The robot's upper frame is an A seen from the side, and the inside of that A needs a clean lining at each end. It also hides the leads in the legs, so it has to come off while the outer covers stay on. Datum: z from the floor, y from the middle. The legs' reference lines meet at z = 1106 and lean 13.2°; r is the distance outside them, and round that point at the top.

The feet end at z = 622 with a bevel from r = 32 at the end face to r = 13, 9 mm deep, to be carried on. The end face leans from y = 318.5 there to 305 at the top. Outer covers end at r = 32 and meet in a seam over the apex. Frame plates fill r = 16 outward from y = 247 to 259; behind them, at each end, four glue blocks for the lining reach from about r = 15 out to 31, screwed on through the plates from the strips' side. Metal strips start at y = 241. 120 a year.

One formed piece runs up one leg, round the top and down the other, so no joint shows inside the A. It is 3 mm ABS, vacuum formed and routed to its outline, which fits 120 a year, and then painted.

The bevel continues the feet's: r = 32 to 13 over 9 mm. Behind it the walls run inward with 1.5° of draft, so the piece leaves its tool. With its 3 mm wall, the back lies at about r = 15 where the frame plates are. That clears their edge at 16 by about 1 mm and meets the glue blocks. The liner is glued to these alone, so it comes off with them once the strips are off and the blocks' screws out; the blocks pass the covers' edge at r = 32.

The liner only butts against its neighbours. It stops 0.4 mm short of the outer covers and 0.1 mm short of the strips, so it can be drawn straight out along y. A line 1 mm wide and 0.6 deep carries the covers' seam across the bevel at the top.

CAD program (CadQuery, mm):

```python
"""Liner. Chamfer and inner faces of both legs at +y. It only butts against the shells, and has four blocks and screws of its own."""

import math
import cadquery as cq

BODY_L = 640
WALL = 3
DRAFT = 1.5
TRIM = 0.1  # room at each trimmed rim
DECK_LOW = 566
LEAN, APEX_Z, SILL_Z = 13.2, 1106, 612
CHAMFER_R = 32
TUNNEL_R = 13
CHAMFER_DEEP = 9
FOOT_TOP = 622
STRIP_Y = 241
LINER_GAP = 0.4  # the seam between liner and shells
CROWN_SEAM, CROWN_SEAM_DEEP = 1, 0.6  # the shells' seam runs on across the chamfer
sin, cos, tan = (lambda a, f=f: f(math.radians(a)) for f in (math.sin, math.cos, math.tan))


def leg_x(r, z):
    """Where the line at r from the triangle's side lies at height z."""
    return r / cos(LEAN) + (APEX_Z - z) * tan(LEAN)


def side_y(z):
    """The end face of deck and A-frame leans in by the draft."""
    return BODY_L / 2 - (z - DECK_LOW) * tan(DRAFT)


def triangle(plane, r):
    """The side view's outline at r, in (x, z)."""
    foot = leg_x(0, SILL_Z)
    dx, dz = r * cos(LEAN), r * sin(LEAN)
    return (
        cq.Workplane(plane)
        .moveTo(foot + dx, SILL_Z + dz)
        .lineTo(dx, APEX_Z + dz)
        .tangentArcPoint((-dx, APEX_Z + dz), relative=False)
        .lineTo(-foot - dx, SILL_Z + dz)
        .tangentArcPoint((-foot, SILL_Z - r), relative=False)
        .lineTo(foot, SILL_Z - r)
        .tangentArcPoint((foot + dx, SILL_Z + dz), relative=False)
        .close()
    )


def end_plane(depth):
    """The plane of the leaning end face, moved in by depth; its y runs up the face."""
    y = side_y(APEX_Z) - depth
    return cq.Plane(
        origin=(0, y + APEX_Z * sin(DRAFT), APEX_Z - APEX_Z * cos(DRAFT)),
        xDir=(1, 0, 0),
        normal=(0, -cos(DRAFT), -sin(DRAFT)),
    )


def tunnel(wall=0, flare=7, deep=95):
    """The chamfered opening through the end at +y; with a wall, the back of its lining."""
    slope = CHAMFER_DEEP / (CHAMFER_R - TUNNEL_R)
    behind = wall * math.hypot(1, slope)
    rows = [
        (CHAMFER_R + flare, behind - flare * slope),
        (TUNNEL_R + wall, CHAMFER_DEEP + behind - wall * slope),
        (TUNNEL_R + wall - (deep - CHAMFER_DEEP) * tan(DRAFT), deep),
    ]
    wires = [triangle(end_plane(depth), r).val() for r, depth in rows]
    return cq.Workplane(obj=cq.Solid.makeLoft(wires, True))


def on_crown(r):
    """The seam's middle line at r, in the chamfer over the arch at +y."""
    depth = CHAMFER_DEEP * (CHAMFER_R - r) / (CHAMFER_R - TUNNEL_R) + CROWN_SEAM_DEEP - CROWN_SEAM / 2
    return cq.Vector(0, side_y(APEX_Z) - depth - r * sin(DRAFT), APEX_Z + r * cos(DRAFT))


low, high = on_crown(TUNNEL_R - 2), on_crown(CHAMFER_R + 2)

outline = triangle(cq.Plane.named("XZ", origin=(0, STRIP_Y + TRIM, 0)), CHAMFER_R - LINER_GAP).extrude(-100)
above_foot = cq.Workplane("XY", origin=(0, BODY_L / 2, FOOT_TOP + TRIM)).box(
    400, 400, 600, centered=(True, True, False)
)
crown_seam = (
    cq.Workplane(cq.Plane(origin=low, xDir=(1, 0, 0), normal=high - low))
    .circle(CROWN_SEAM / 2)
    .extrude((high - low).Length)
)

result = (
    tunnel(WALL, deep=90)
    .cut(tunnel(flare=9))
    .intersect(outline)
    .intersect(above_foot)
    .cut(crown_seam)
)
```
